A tracked robot's middle wheel turns on a fixed spindle that stands out from the hull. Measured outward from the hull's side face, two 55 × 72 × 9 mm bearings occupy 39–48 mm and 81–90 mm, and a 1,000 N landing load acts on the tyre at 117.5 mm. The hull offers a 54 mm bore, six M4 threads on a 66 mm circle, and an O-ring in a groove from 54 to 58.4 mm diameter round the bore's mouth. A 42 mm gearmotor reaches through the bore to 103 mm, with two 3 mm cables beside it. The pulley's open inner end, 112.8 mm wide inside, starts turning at 8 mm, and the wheel's web at 107 mm. Water to 1 m depth and grit must stay out of the hull. We need 60 a year.

The spindle must carry the wheel and also be part of the watertight hull. I turn it in one piece from 6061-T6 billet, in two chuckings, and then drill the screw holes. A 2 mm end wall closes it at 104–106 mm, so no rotating seal is needed.

The 49 mm bore leaves 3.5 mm round the motor for its cables, and a 3 mm wall under the bearings. A 58 mm shoulder locates the inner bearing; a 52 mm groove takes a circlip behind the outer one. At the shoulder the landing load has a 78.5 mm lever. That is 78.5 N·m, or 13 MPa.

A 53.96 mm pilot centres the spindle in the hull. The flange is 5.5 mm thick at the screws and covers the O-ring. It widens to 114 mm, so it shields the pulley's open end, with a 2.5 mm gap.

CAD program (FreeCAD, mm):

```python
"""Idler spindle.

z runs outward from the robot's centre plane, so the hull's side face lies at z = 61.
"""

import math
import FreeCAD as App
import Part
from FreeCAD import Vector

UP = Vector(0, 0, 1)
CLEAR = {3: 3.4, 4: 4.5, 5: 5.5, 6: 6.6}  # ISO 273, medium
LEAD_IN = 0.5
SHAFT_PLAY = 0.01


def sin(a):
    return math.sin(math.radians(a))


def cos(a):
    return math.cos(math.radians(a))


def ring_of(count, diameter, first=0):
    """Points on a bolt circle."""
    return [(diameter / 2 * cos(a), diameter / 2 * sin(a)) for a in (first + k * 360 / count for k in range(count))]


MAIN_BEARING = (55, 72, 9)
MAIN_BEARING_X = (100, 142)
SPINDLE_PILOT_D = 54
SPINDLE_BORE_D = 49
SPINDLE_SHOULDER_D = 58
IDLER_END_X = 167
FLANGE_R, FLANGE_X = 57, 66.5
SPINDLE_SCREWS = ring_of(6, 66, 30)
CIRCLIP_X, CIRCLIP_T, CIRCLIP_GROOVE_D = 151.1, 2, 52  # DIN 471, 55
HULL_HALF = 61
NOSE_R = 37


def turned(profile):
    """Revolves a closed (radius, z) profile about z."""
    points = [Vector(r, 0, z) for r, z in profile]
    face = Part.Face(Part.makePolygon(points + points[:1]))
    return Part.makeSolid(face.revolve(Vector(0, 0, 0), UP, 360).Shells[0])


def rods(points, way, d, length):
    return [Part.makeCylinder(d / 2, length, p, way) for p in points]


def level(points, z):
    return [Vector(x, y, z) for x, y in points]


SPINDLE_START_X, CIRCLIP_END_X = HULL_HALF - 4, CIRCLIP_X + CIRCLIP_T + 0.15


def spindle_outside(end):
    """From the flange's face on the hull to the spindle's end."""
    seat, groove, shoulder = (MAIN_BEARING[0] - 2 * SHAFT_PLAY) / 2, CIRCLIP_GROOVE_D / 2, SPINDLE_SHOULDER_D / 2
    return [(NOSE_R + 1, HULL_HALF), (NOSE_R + 7, HULL_HALF + 2), (FLANGE_R - 1, FLANGE_X - 2.5), (FLANGE_R, FLANGE_X - 1.5), (FLANGE_R, FLANGE_X), (shoulder, FLANGE_X),
            (shoulder, MAIN_BEARING_X[0]), (seat, MAIN_BEARING_X[0]), (seat, CIRCLIP_X), (groove, CIRCLIP_X), (groove, CIRCLIP_END_X), (seat, CIRCLIP_END_X),
            (seat, end - 1), (seat - 1, end)]


IDLER_FLOOR_X = IDLER_END_X - 2
PILOT_R = SPINDLE_PILOT_D / 2 - 0.02
IDLER_SPINDLE_PROFILE = [
    (SPINDLE_BORE_D / 2 + LEAD_IN, SPINDLE_START_X), (PILOT_R - LEAD_IN, SPINDLE_START_X), (PILOT_R, SPINDLE_START_X + LEAD_IN), (PILOT_R, HULL_HALF),
    *spindle_outside(IDLER_END_X), (0, IDLER_END_X), (0, IDLER_FLOOR_X), (SPINDLE_BORE_D / 2, IDLER_FLOOR_X), (SPINDLE_BORE_D / 2, SPINDLE_START_X + LEAD_IN)]
# hull screws
SPINDLE_HOLES = rods(level(SPINDLE_SCREWS, HULL_HALF), UP, CLEAR[4], FLANGE_X - HULL_HALF)

part = turned(IDLER_SPINDLE_PROFILE)
part = part.cut(SPINDLE_HOLES)

result = part
Part.show(result)
```
